- Links a swinging shaft to the block that carries two seedling needles, in a machine that picks plugs from trays.
- Datum: shaft axis, and the mid-plane between the needles.
- Shaft: 11.94 mm, lying across the machine, with a 5 mm vertical cross hole 25.5 mm left of the mid-plane. It turns in a boss to the left of the arm, whose near end stands 33.4 mm left of the mid-plane.
- Block: its flat rear face stands 40 mm ahead of the shaft axis. It has two 4.5 mm holes, 25.5 mm left of the mid-plane, 5 mm above and below the axis.
- The seedling's stem stands in the mid-plane. Keep 15 mm free on each side of it.
- Load: about 30 N along the needles when a plug sticks, up to 81 times a minute.
- Wet soil and fertiliser.
- 300 a year.

The stem decides where this arm goes: it must pass beside the plant. It occupies 18 to 33 mm left of the mid-plane, which leaves the plant 18 mm on that side, and the shaft's boss 0.4 mm on the other.

The forces are small. Thirty newtons, 25.5 mm to the side, twist the arm with under 1 N·m. Low moving mass and a stiff joint matter more, so it is a plain piece of 6061-T6 bar, 50 × 25 × 15 mm, sawn and drilled. It needs no milled contour.

A reamed 12 mm hole fits the shaft. A 5 mm pin through both fixes the needles' angle, which a clamp could lose.

Two M4 threads, 14 mm deep, take the block's screws from the front. They end 20 mm short of the shaft hole. The 25 mm height gives the block a broad seat round screws that are only 10 mm apart.

CAD program (FreeCAD, mm):

```python
"""Gripper arm. About the gripper shaft, which lies along X."""

import FreeCAD as App
import Part
from FreeCAD import Vector

SIDES = (1, -1)
BLOCK_AHEAD = 50
GRIPPER_ARM = (-33, -18)
ARM_SCREWS = [Vector(sum(GRIPPER_ARM) / 2, BLOCK_AHEAD - 10, s * 5) for s in SIDES]

left, right = GRIPPER_ARM
arm = Part.makeBox(right - left, BLOCK_AHEAD, 25, Vector(left, -10, -12.5))
arm = arm.cut(Part.makeCylinder(12 / 2, right - left, Vector(left, 0, 0), Vector(1, 0, 0)))
arm = arm.cut(Part.makeCylinder(5 / 2, 2 * 13, Vector(ARM_SCREWS[0].x, 0, -13)))
arm = arm.cut([Part.makeCylinder(4 / 2, 14, p, Vector(0, -1, 0)) for p in ARM_SCREWS])

result = arm
Part.show(result)
```
